Upper half of the clamp that holds two folding rotor blades on a toy's hub.

- Datum: the hub's pivot; x along the blades, z up.
- Lower half: flat seam at z 1.25. The outline is 5.6 mm wide with rounded ends round the pivots, 7 mm at the waist, with a 3 mm horn out to each stop post.
- Blade pivots: 1.8 mm posts at x ±9.5, up to z 2.7.
- Stop posts: at (13.7, -2.3) and (-13.7, 2.3), each with a peg 1.2 mm across and 0.8 mm high. The blades push on them in y.
- Two 1.2 x 4 screws at x ±5.1, heads 2.3 mm across and 1 mm high, bearing at z 2.1.
- Hub: 3.1 mm barrel, and 1.5 mm trunnions along x out to 3.6 mm. The clamp rocks about them and must stop on the barrel at 10.9°.
- Flybar: a weighted bar on the hub, 30° ahead of the clamp. It rocks 15° each way, and two links then tilt the clamp by the 10.9°. Their upper balls stand 4.8 mm out along the bar and 4.8 mm beside it.
- Each blade pulls outward with 3 N, and may strike a finger.
- Needed: 500,000 a year.

A struck blade would bend posts held only at their feet, so this cap holds their tops as well and both halves share the blow. It is moulded in acetal, 1.75 mm thick, on the lower half's outline, with its upper edges rounded by 0.5 mm.

The pivots stand in 1.9 mm holes. The pegs sit in short blind slots, 0.35 mm longer than the peg toward the mast but only 0.05 mm wider across. So the cap goes on despite small errors in spacing, and is still snug in the direction the blade pushes.

Two tongues reach down to 0.8 mm above the pivot and close the trunnions' beds with slight play. The middle hole is 4.3 mm: at 10.9° of tilt its rim meets the 3.1 mm barrel, so the stop needs no extra feature. The screw heads sit in 0.9 mm counterbores, which leave 0.85 mm under them.

CAD program (build123d, mm):

```python
"""Lower holder cap."""

from functools import cache
from math import asin, atan2, cos, degrees, hypot, radians, sin
from build123d import *

PLAY = 0.1  # on the diameter, round the blade pivots and the trunnions
SNUG = 0.05  # the same across the stop posts' pegs
END_PLAY = 0.1
CLEAR_D = 1.4
SINK_D = 2.5
HUB_D = 3.1
TRUNNION_D, TRUNNION_R = 1.5, 3.6
SEAM_Z = 1.25
CAP_TOP = 3
PIVOT_R = 9.5
PIVOT_D = 1.8
HOLDER_W = 5.6
WAIST_L = 14
WAIST_W = 7
STOP_AT = (4.2, -2.3)
HORN_W = 3
STOP_PEG_D, STOP_PEG_L = 1.2, 0.8  # ties the post's top to the cap
STOP_PEG_SLOT = 0.3  # its seat is this much longer on the line to the mast, and snug across, where the blade pushes
HOLDER_SCREW_R = 5.1
SINK_H = 0.9
LEAD, ROCK_RANGE = 30, 15  # the flybar's lead on its holder and its rock each way
STUD_OFFSET = 4.8


def polar(r, angle):
    return r * cos(radians(angle)), r * sin(radians(angle))


def tilt_for(rock):
    """The holder's tilt that the links give for this rock of the flybar."""
    return degrees(asin(STUD_OFFSET * sin(radians(rock)) / HOLDER_STUD[1]))


HOLDER_STUD = polar(hypot(STUD_OFFSET, STUD_OFFSET), LEAD + 45)  # under the flybar's ball
TILT_RANGE = tilt_for(ROCK_RANGE)
CAP_HOLE_D = (HUB_D + 2 * CAP_TOP * sin(radians(TILT_RANGE))) / cos(radians(TILT_RANGE))  # its rim is the rocking stop


def holder_outline():
    with BuildSketch() as outline:
        SlotCenterToCenter(2 * PIVOT_R, HOLDER_W)
        Ellipse(WAIST_L / 2, WAIST_W / 2)
        with PolarLocations(PIVOT_R, 2):
            root = Vector(0, -(HOLDER_W - HORN_W) / 2 + 0.1)
            SlotCenterPoint((root + Vector(STOP_AT)) / 2, STOP_AT, HORN_W)
        fillet([v for v in outline.vertices() if 0.1 < abs(v.X) - PIVOT_R < HOLDER_W / 2], 1)
    return outline.sketch


@cache
def make_lower_holder_cap():
    """Holds the tops of pivots and stop posts, so that a struck blade loads both plates in their planes."""
    with BuildPart() as cap:
        with BuildSketch(Plane.XY.offset(SEAM_Z)):
            add(holder_outline())
        extrude(amount=CAP_TOP - SEAM_Z)
        fillet(cap.edges().group_by(Axis.Z)[-1], 0.5)
        with BuildSketch(Plane.XY.offset(SEAM_Z)):  # tongues that close the trunnions' bed
            Rectangle(2 * TRUNNION_R, TRUNNION_D)
        extrude(amount=(TRUNNION_D + PLAY) / 2 - SEAM_Z)
        with PolarLocations(PIVOT_R, 2):
            Hole((PIVOT_D + PLAY) / 2)
        with BuildSketch(Plane.XY.offset(SEAM_Z)):  # seats of the stop posts' pegs
            post = Vector(PIVOT_R, 0) + Vector(STOP_AT)
            with PolarLocations(post.length, 2, start_angle=degrees(atan2(post.Y, post.X))):
                SlotCenterToCenter(STOP_PEG_SLOT, STOP_PEG_D + SNUG)
        extrude(amount=STOP_PEG_L + END_PLAY, mode=Mode.SUBTRACT)
        Hole(CAP_HOLE_D / 2)
        with Locations((0, 0, CAP_TOP)):
            with PolarLocations(HOLDER_SCREW_R, 2):
                CounterBoreHole(CLEAR_D / 2, SINK_D / 2, SINK_H)
    return cap.part


result = make_lower_holder_cap()
```
